Side cover for a road robot. It hides the body and its cables from wheel spray but must let air through, since the closed body sheds its heat through its walls.

- Datum: road under the axle; x forward, y left, z up, in mm.
- It hangs from the deck's flange: inner face at y 178, z 312 to 348. At x 350 the flange turns inward by 24 degrees. Inside, it runs from x -98 to 244 along the slanted part.
- Screws come from outside, M5 at z 324: x -20, 75, 211, and 38 and 212 along the slanted part.
- A 2 mm splice lies inside the corner, 25 along each side, z 316 to 345.
- Tyre: radius 163.5 about z 163.5, inner face at y 218.
- A motor below reaches z 194; its cables pass under the cover below z 215, then climb behind it, within y 170, to the body's wall at z 300.
- Only its own weight to carry.
- 200 a year.

It carries only itself, so 1.5 mm 5052 is enough, laser cut with one 24 degree bend to follow the flange. It hangs inside the flange and overlaps it by 31, so water running off the deck drips outside.

The lower edge is at z 220, above the motor and above its cables where they pass under. Towards the nose it rises at about 20 degrees.

Air enters by slots 5 wide, in five staggered rows, with 10 of metal between the rows. On the straight part they start at x 162, ahead of the tyre at that height, so the sheet beside the wheel stays closed to thrown water. The top row lies just below the flange, which would otherwise cover it.

The five screw holes take pressed-in M5 nuts, as nobody can reach behind the skirt. A cut-out at the bend, 2 wider than the splice at each end, lets the sheet lie flat on the flange.

The model, in FreeCAD:

```python
"""Left skirt."""

import math
import FreeCAD as App
import Part
from FreeCAD import Vector

UP = Vector(0, 0, 1)
THIN = 1.5
SHEET = 2
PLATE = 3
STOUT = 4
BEND_R = {THIN: 1.5, SHEET: 2, PLATE: 4, STOUT: 5}
CLINCH = {4: (5.4, 7.9, 2), 5: (6.4, 8.7, 2), 6: (8.7, 11, 4)}  # hole, body, height
DECK_Z = 350
DECK_HALF = 180
KINK_X = 350
NOSE_X = 575
NOSE_HALF = 80
TAPER = math.degrees(math.atan2(DECK_HALF - NOSE_HALF, NOSE_X - KINK_X))
SPLICE, SPLICE_Z = 25, (316, 345)
SKIRT_TOP, SKIRT_BOTTOM, SKIRT_REAR, SKIRT_NOSE, SKIRT_RISE, SKIRT_SWEEP = 343, 220, -94, 238, 20.2, 110
SKIRT_SCREW_Z, SKIRT_SCREWS, NOSE_SKIRT_SCREWS = 324, (-20, 75, 211), (38, 212)
SLOT, SLOT_TOP, SLOT_PITCH, NOSE_SLOT_TOP, NOSE_SLOT_PITCH = 5, 299, 15, 294, 16
SLOTS = [[(162, 235), (278, 343)], [(187, 325)]]  # even rows, odd rows
NOSE_SLOTS = [[(8, 29)], [(8, 70)], [(8, 53), (66, 112)], [(8, 48), (64, 100), (115, 155)], [(8, 57), (70, 123), (141, 196)]]


def outline(*corners):
    """A polygon; a corner (x, y, r) is rounded."""
    points = [Vector(c[0], c[1], 0) for c in corners]
    edges, first, last = [], None, None
    for i, corner in enumerate(corners):
        p = points[i]
        start = end = p
        arc = None
        if len(corner) > 2 and corner[2]:
            r = corner[2]
            a = (points[i - 1] - p).normalize()
            b = (points[(i + 1) % len(points)] - p).normalize()
            half = a.getAngle(b) / 2
            start, end = p + a * (r / math.tan(half)), p + b * (r / math.tan(half))
            middle = p + (a + b).normalize() * (r / math.sin(half) - r)
            arc = Part.Arc(start, middle, end).toShape()
        if last is None:
            first = start
        else:
            edges.append(Part.LineSegment(last, start).toShape())
        if arc:
            edges.append(arc)
        last = end
    edges.append(Part.LineSegment(last, first).toShape())
    return Part.Face(Part.Wire(edges))


def folded(points, t):
    """The section of a folded sheet: one face runs through the points, and the metal lies to their left."""
    r = BEND_R[t]
    normals = [UP.cross(b - a).normalize() for a, b in zip(points, points[1:])]
    near, far = [], []
    for p, n, m in zip(points, normals[:1] + normals, normals + normals[-1:]):
        turn, q = n.cross(m).z, p + (n + m) * (t / (1 + n.dot(m)))
        radii = (0, 0) if abs(turn) < 1e-6 else (r + t, r) if turn > 0 else (r, r + t)
        near.append((p.x, p.y, radii[0]))
        far.append((q.x, q.y, radii[1]))
    return outline(*near, *far[::-1])


def slot(x, y, length, angle=0):
    """A cutter for a slot of this overall length, reaching 2 to each side of the plane."""
    r, h = SLOT / 2, (length - SLOT) / 2
    wire = Part.Wire([
        Part.LineSegment(Vector(-h, -r, -2), Vector(h, -r, -2)).toShape(),
        Part.Arc(Vector(h, -r, -2), Vector(h + r, 0, -2), Vector(h, r, -2)).toShape(),
        Part.LineSegment(Vector(h, r, -2), Vector(-h, r, -2)).toShape(),
        Part.Arc(Vector(-h, r, -2), Vector(-h - r, 0, -2), Vector(-h, -r, -2)).toShape(),
    ])
    cutter = Part.Face(wire).extrude(Vector(0, 0, 4))
    cutter.Placement = App.Placement(Vector(x, y, 0), App.Rotation(UP, angle))
    return cutter


def hole(x, y, diameter):
    """A cutter for a round hole, reaching 2 to each side of the plane."""
    return Part.makeCylinder(diameter / 2, 4, Vector(x, y, -2))


def skirt():
    """As it hangs on the right."""
    rise, cos_taper = math.tan(math.radians(SKIRT_RISE)), math.cos(math.radians(TAPER))
    lead = SHEET * math.tan(math.radians(TAPER / 2))
    kink = Vector(KINK_X - lead, -(DECK_HALF - SHEET), 0)
    upright = App.Rotation(Vector(1, 0, 0), 90)
    side = App.Placement(Vector(0, kink.y, 0), upright)
    # the slanted face of the nose; its origin lies on the road under the kink
    nose = App.Placement(kink, App.Rotation(UP, TAPER) * upright)
    tip = nose.multVec(Vector(SKIRT_NOSE, 0, 0))

    piece = folded([Vector(SKIRT_REAR, kink.y, 0), kink, tip], THIN).extrude(Vector(0, 0, SKIRT_TOP - SKIRT_BOTTOM))
    piece.translate(Vector(0, 0, SKIRT_BOTTOM))

    start, length = kink.x + 2, (tip.x - kink.x) * 1.1
    hem = outline(
        (SKIRT_REAR, SKIRT_BOTTOM, 10),
        (start, SKIRT_BOTTOM, SKIRT_SWEEP),
        (start + length, SKIRT_BOTTOM + length * rise / cos_taper),
        (start + length, DECK_Z),
        (SKIRT_REAR, DECK_Z),
    ).extrude(Vector(0, 0, DECK_HALF))
    hem.Placement = App.Placement(Vector(0, 0, 0), upright)
    piece = piece.common(hem)

    side_cuts, nose_cuts = [], []
    for cuts, x in ((side_cuts, kink.x), (nose_cuts, 0)):  # room for the corner splice
        z = SPLICE_Z[0] - 2
        cuts.append(Part.makeBox(2 * (SPLICE + 2), DECK_Z - z, 6, Vector(x - SPLICE - 2, z, -3)))

    for row in range(5):
        for x0, x1 in SLOTS[row % 2]:
            side_cuts.append(slot((x0 + x1) / 2, SLOT_TOP - row * SLOT_PITCH, x1 - x0))
    for row, slots in enumerate(NOSE_SLOTS):
        for s0, s1 in slots:
            middle = (s0 + s1) / 2
            z = NOSE_SLOT_TOP - row * NOSE_SLOT_PITCH + middle * rise
            nose_cuts.append(slot(middle, z, (s1 - s0) / math.cos(math.radians(SKIRT_RISE)), SKIRT_RISE))

    side_cuts += [hole(x, SKIRT_SCREW_Z, CLINCH[5][0]) for x in SKIRT_SCREWS]
    nose_cuts += [hole(s - lead, SKIRT_SCREW_Z, CLINCH[5][0]) for s in NOSE_SKIRT_SCREWS]

    for face, cuts in ((side, side_cuts), (nose, nose_cuts)):
        piece = piece.cut([c.transformed(face.toMatrix()) for c in cuts])
    return piece.removeSplitter()


result = skirt().mirror(Vector(0, 0, 0), Vector(0, 1, 0))
Part.show(result)
```
